- Roofs the rear end of an engraving machine's base against coolant and chips. Nobody stands on it.
- Positions: y from the machine's front, z from the floor, x from the middle.
- Rear support: a cross tube 993 mm long, y = 1,550 to 1,630, z = 510 to 710, with M5 threads on top at y = 1,590, x = ±122 and ±413.
- Front support: two pillars with M5 threads at y = 1,375, x = ±435, tops at z = 710.
- In front, the coolant tray, 746 mm wide, ends at y = 1,230, and so do the decks on both sides of it, whose tops are at z = 711.5. Below, at the rear, a panel ends at z = 509. Behind, an electrical cabinet stands against panel and hood at y = 1,631.5, from x = -310 to 410 and up to z = 685.
- The gantry's tie, wider than the base, sweeps beneath at up to z = 595 and as far back as y = 1,472.
- A 25 mm drain hose leaves rearward at x = -345, z = 662, through a grommet in the tube.
- The base is 1,000 mm wide. 120 a year.

The tie sets the shape: it sticks out on both sides of the base, so the hood's side walls can't come down all the way. In front of the cross tube they end at z = 605, 10 mm above the tie. Beside the tube, where the tie never comes, they reach down to z = 510 and close the end of the base.

The hood is one piece of 1.5 mm DC01, laser cut and folded into a top, two sides and a rear wall. Its rear corners are TIG welded against coolant, then it is powder coated.

The top is 1,000 x 400.5 mm and starts 1 mm behind the tray. Six 6.5 mm holes take M5 screws into tube and pillars, with play for the welded frame. A slot 40 mm wide in the rear wall, open down to the wall's lower edge, clears the hose and its grommet; the tube lies behind it. With a closed hole, the hood couldn't be lowered or lifted past them: its wall slides flat on the tube, the grommet stands out 2 mm, and the cabinet bars the way rearward. The front edge is left flat, which is enough for a roof that carries nothing. It doesn't keep coolant out by itself, though: what lies on the level roof would run through the 1 mm seam onto the gantry's ball screw, which is open on top. So once the hood and the decks are screwed down, the seam is closed over its whole length with a 5 mm bead of silicone: in the middle against the tray's end wall, which stands 21.5 mm above the roof, and for the last 127 mm on each side across to the decks, which are level with it. Before the hood is lifted, the bead is cut, and a new one is laid afterwards.

CAD program (CadQuery, mm):

```python
"""Rear hood. Its origin is on top, over the middle of the cross tube (BRIDGE): x = 0, y = 1590, z = 711.5 from the brief's datums."""

import cadquery as cq

COVER_HOLE = 6.5  # M5, with room for a welded frame
GROMMET_ROOM = 8
SHEET = 1.5
BEND_R = 2
SEAM = 1  # between neighbouring covers
WELD_GAP = 0.2  # at folded corners
BASE_W = 1000
BASE_TOP = 710
BED_FRONT, BED_REAR = 60, 1630  # depth
SIDE_TOP = 510
BRIDGE_W = 80
BRIDGE_YS = (BED_FRONT + BRIDGE_W / 2, BED_REAR - BRIDGE_W / 2)
SLAT_YS = [215 + 290 * k for k in range(5)]
DECK_SCREW_X, DECK_LOW = 435, 605
HOOD_SCREW_XS = (-413, -122, 122, 413)
TRAY_YS = (142, 1230)
DRAIN_X = -345
DRAIN_Z = 662
DRAIN_HOLE = 32


def span(size, middle=0):
    return middle - size / 2, middle + size / 2


def block(xs, ys, zs):
    """A box between the given limits."""
    size = (xs[1] - xs[0], ys[1] - ys[0], zs[1] - zs[0])
    return cq.Workplane("XY").box(*size, centered=False).translate((xs[0], ys[0], zs[0]))


def fold(plane, reach, height, length, both=False):
    """The top sheet from the middle out to reach, with a wall folded down there (outside sizes)."""
    back = BEND_R + SHEET
    return (
        plane.moveTo(0, 0)
        .lineTo(reach - back, 0)
        .tangentArcPoint((reach, -back), relative=False)
        .lineTo(reach, -height)
        .lineTo(reach - SHEET, -height)
        .lineTo(reach - SHEET, -back)
        .tangentArcPoint((reach - back, -SHEET), relative=False)
        .lineTo(0, -SHEET)
        .close()
        .extrude(length, both=both)
    )


skirt, wall = BASE_TOP + SHEET - DECK_LOW, BASE_TOP + SHEET - SIDE_TOP
front = TRAY_YS[1] + SEAM - BRIDGE_YS[1]  # this seam is closed with silicone once hood and decks are screwed down
slot_w = DRAIN_HOLE + GROMMET_ROOM

side, rear = BASE_W / 2, BRIDGE_W / 2 + SHEET
setback = BEND_R + SHEET  # from a bend's sharp corner to the start of its radius
x1, y1 = side - setback, rear - setback
reach = BEND_R - WELD_GAP

# One half, with the walls lengthened below the bends to meet at the TIG welded corner
half = (
    fold(cq.Workplane("XZ", origin=(0, y1, 0)), side, wall, y1 - front)
    .union(fold(cq.Workplane("YZ"), rear, wall, x1))
    .union(block((side - SHEET, side), (y1, y1 + reach), (-wall, -setback)))
    .union(block((x1, x1 + reach), (rear - SHEET, rear), (-wall, -setback)))
)
hood = half.mirror("YZ", union=True)

hood = hood.cut(block(span(BASE_W), (front, -BRIDGE_W / 2), (-wall, -skirt)))  # the tie runs here
# Open below, so that the hood can be lowered and lifted past the drain hose and its grommet
hood = hood.cut(block(span(slot_w, DRAIN_X), (BRIDGE_W / 2, rear), (-wall, DRAIN_Z + slot_w / 2 - BASE_TOP - SHEET)))

screws = [(x, 0) for x in HOOD_SCREW_XS] + [(x, SLAT_YS[-1] - BRIDGE_YS[1]) for x in span(2 * DECK_SCREW_X)]
hood = hood.cut(cq.Workplane("XY").pushPoints(screws).circle(COVER_HOLE / 2).extrude(-SHEET))

result = hood
```
